This shaft takes the drive from a bevel wheel to the ring gear that turns a hollow robot wrist. It runs both ways at up to 620 rpm and carries 6 N m at peak, in grease.

Positions count along the axis from the wheel-side face of the ball bearing:
- Bevel wheel: bore 10, keyed 3 × 3, hub from −11.5 to −0.5, then a 0.5 shim. A central M4 screw with a washer draws it up.
- Ball bearing 10 × 26 × 8 at 0 to 8.
- Drawn-cup needle bearing for a 12 mm shaft at 31 to 43; its needles run on the shaft.
- Ring gear: module 1, 70 teeth, profile shift −0.5, from 44.5 to 53.5. The axes are 42 mm apart, and the ratio is 5:1.
- A cover stands at 54.5.
- The shaft goes in from the ring gear's side, through both bearings.
- 1,500 a year.

A ratio of 5:1 to 70 teeth means 14 teeth, cut in one piece with the shaft, as a separate pinion this small would have no room for a key. The pinion is 17 mm across and 10 wide, and ends 0.5 mm short of the cover.

Without profile shift, 14 teeth would be undercut. A shift of +0.5 avoids that and keeps the centres at 42 mm. It also lifts the tooth roots to 12.5 mm, above the 12 mm shaft, so the hob runs out freely.

Needles and teeth need a hard surface on a tough core: 16MnCr5, turned and hobbed, case hardened on pinion and needle track, seats ground, flanks lapped. The teeth carry 6 / 0.007 = 860 N.

From the pinion the diameter only falls, 12 mm and then 10, so the shaft passes both bearings. The step is the ball bearing's shoulder. The shaft ends 0.3 mm inside the wheel's hub, so the screw clamps wheel, shim and inner ring together.

CAD program (CadQuery, mm):

```python
"""Transfer shaft. z runs from the wheel toward the pinion; the ball bearing's wheel-side face, the brief's zero, is at z = 21.5."""

import math
import cadquery as cq


def polar(r, angle):
    return r * math.cos(math.radians(angle)), r * math.sin(math.radians(angle))


TIGHT = 0.02
PITCH = {4: 0.7}
J6_PINION = dict(module=1, teeth=14, shift=0.5, start=65.5, end=75.5, backlash=0.03)
NEEDLE_BEARING_BORE = 12  # shaft diameter, inside the needles
B_6000 = (10, 26, 8)
HUB_SEAT = 5 - TIGHT / 5
SHAFT_SEAT = 5 + TIGHT / 4
JOURNAL = NEEDLE_BEARING_BORE / 2
TRANSFER_BEARINGS = (21.5, 52.5)
WHEEL_HUB = (10, 21)
DRAW = 0.3
HUB_KEY = (3, 3.2, 6.2)
TRANSFER_END = WHEEL_HUB[0] + DRAW
TRANSFER_SHOULDER = TRANSFER_BEARINGS[0] + B_6000[2]
TRANSFER_SHAFT = [
    (0, TRANSFER_END),
    (HUB_SEAT - 0.3, TRANSFER_END),
    (HUB_SEAT, TRANSFER_END + 0.3),
    (HUB_SEAT, TRANSFER_BEARINGS[0]),
    (SHAFT_SEAT, TRANSFER_BEARINGS[0]),
    (SHAFT_SEAT, TRANSFER_SHOULDER),
    (JOURNAL - 0.2, TRANSFER_SHOULDER),
    (JOURNAL, TRANSFER_SHOULDER + 0.2),
    (JOURNAL, J6_PINION["start"]),
    (8.5 - 0.3, J6_PINION["start"]),
    (8.5, J6_PINION["start"] + 0.3),
    (8.5, J6_PINION["end"] - 0.3),
    (8.5 - 0.3, J6_PINION["end"]),
    (0, J6_PINION["end"]),
]


def flank(module, teeth, shift, backlash, radii):
    """Half the angle of an involute tooth of 20 degrees, in degrees, at each radius."""
    pressure = math.radians(20)
    base = module * teeth / 2 * math.cos(pressure)
    half = (math.pi / 2 + 2 * shift * math.tan(pressure) - backlash / module) / teeth + math.tan(pressure) - pressure
    return [math.degrees(half - math.tan(a) + a) for a in (math.acos(min(base / r, 1)) for r in radii)]


def hob(body, module, teeth, shift, start, end, backlash):
    """Cuts the gaps; a tooth lies on +x."""  # the flanks are hobbed to size and lapped after hardening, as the shop has no gear grinder
    pitch_r = module * (teeth / 2 + shift)
    root, tip = pitch_r - 1.25 * module, pitch_r + 1.1 * module
    foot = max(root + 0.2, module * teeth / 2 * math.cos(math.radians(20)))
    radii = (root, foot, (foot + tip) / 2, tip)
    halves = flank(module, teeth, shift, backlash, radii)
    a, b = ([polar(r, side * (180 / teeth - half)) for r, half in zip(radii, halves)] for side in (-1, 1))
    gap = (
        cq.Workplane("XY", origin=(0, 0, start))
        .moveTo(*a[0])
        .lineTo(*a[1])
        .threePointArc(a[2], a[3])
        .lineTo(tip + 1, 0)
        .lineTo(*b[3])
        .threePointArc(b[2], b[1])
        .lineTo(*b[0])
        .close()
        .extrude(end - start)
    )
    for k in range(teeth):
        body = body.cut(gap.rotate((0, 0, 0), (0, 0, 1), (k + 0.5) * 360 / teeth))
    return body


shaft = cq.Workplane("XZ").polyline(TRANSFER_SHAFT).close().revolve(360, (0, 0, 0), (0, 1, 0))

bevel = (
    cq.Workplane("XY", origin=(0, 0, TRANSFER_END))
    .circle(4 / 2)
    .extrude(10)
    .union(
        cq.Workplane("XY", origin=(0, 0, TRANSFER_END))
        .circle((4 - PITCH[4]) / 2)
        .extrude(10 + 2 * PITCH[4])
    )
)

key_start, key_end = WHEEL_HUB[0] - 2, WHEEL_HUB[1]
keyway = (
    cq.Workplane("YZ", origin=(HUB_KEY[1], 0, (key_start + key_end) / 2))
    .slot2D(key_end - key_start, HUB_KEY[0], 90)
    .extrude(2)
)

result = hob(shaft.cut(bevel).cut(keyway), **J6_PINION)
```
